A wet parking brake presses nine turning friction discs together. Eight plain discs stand still between them and give them faces to rub on.

From the brake's axis:
- The bore around the discs is 74 mm, with four round pockets of 10 mm diameter on a 36 mm radius. They must keep the disc from turning while it slides.
- The friction discs are 72 mm outside. The toothed hub that turns them is 44 mm over its tips.
- All eight discs together may take up to 13 mm of length.
- The brake holds 240 N m over 18 faces.
- Everything lies in gear oil. 4,800 discs are needed a year, and there is no stamping press.

With no press in the house, the disc is laser-cut from cold-rolled C45 strip, which comes flat and smooth enough to rub on, and then deburred. The laser follows any outline, so round ears cost no more than straight ones, and they match pockets made with a plain cutter.

The outside is 73 mm, 0.5 mm clear of the bore all round. Four ears of 9.4 mm diameter reach into the pockets with 0.3 mm of play, so the disc slides freely when the brake opens. The 46 mm hole clears the turning hub's teeth by 1 mm.

Each disc takes two of the 18 faces, 27 N m. That is about 185 N on each ear, at 36 mm from the axis. At 1.5 mm thick and 3.7 mm beyond the bore, the ears bear roughly 33 MPa, and eight discs take 12 mm.

CAD program (CadQuery, mm):

```python
"""Steel disc."""

import cadquery as cq

DISC_BORE = 74
DISC_T = 1.5
DISC_OD = DISC_BORE - 1
EAR_D, EAR_R, EARS = 10, 36, 4
BRAKE_TEETH = (20, 2, 20, 0)  # count, module, angle, shift


def radius_of(teeth, modules=0):
    """The radius that lies so many modules outside the shifted pitch line: 1 at a gear's tips, -1.25 at its roots."""
    count, module, _, shift = teeth
    return module * (count / 2 + shift + modules)


GEAR_TIP = 1
BRAKE_TIP_R = radius_of(BRAKE_TEETH, GEAR_TIP)
thickness = DISC_T

ears = (
    cq.Workplane("XY")
    .polarArray(EAR_R, 0, 360, EARS)
    .circle(EAR_D / 2 - 0.3)
    .extrude(thickness)
)

disc = (
    cq.Workplane("XY")
    .circle(DISC_OD / 2)
    .extrude(thickness)
    .union(ears)
    .cut(cq.Workplane("XY").circle(BRAKE_TIP_R + 1).extrude(thickness))
)

result = disc
```
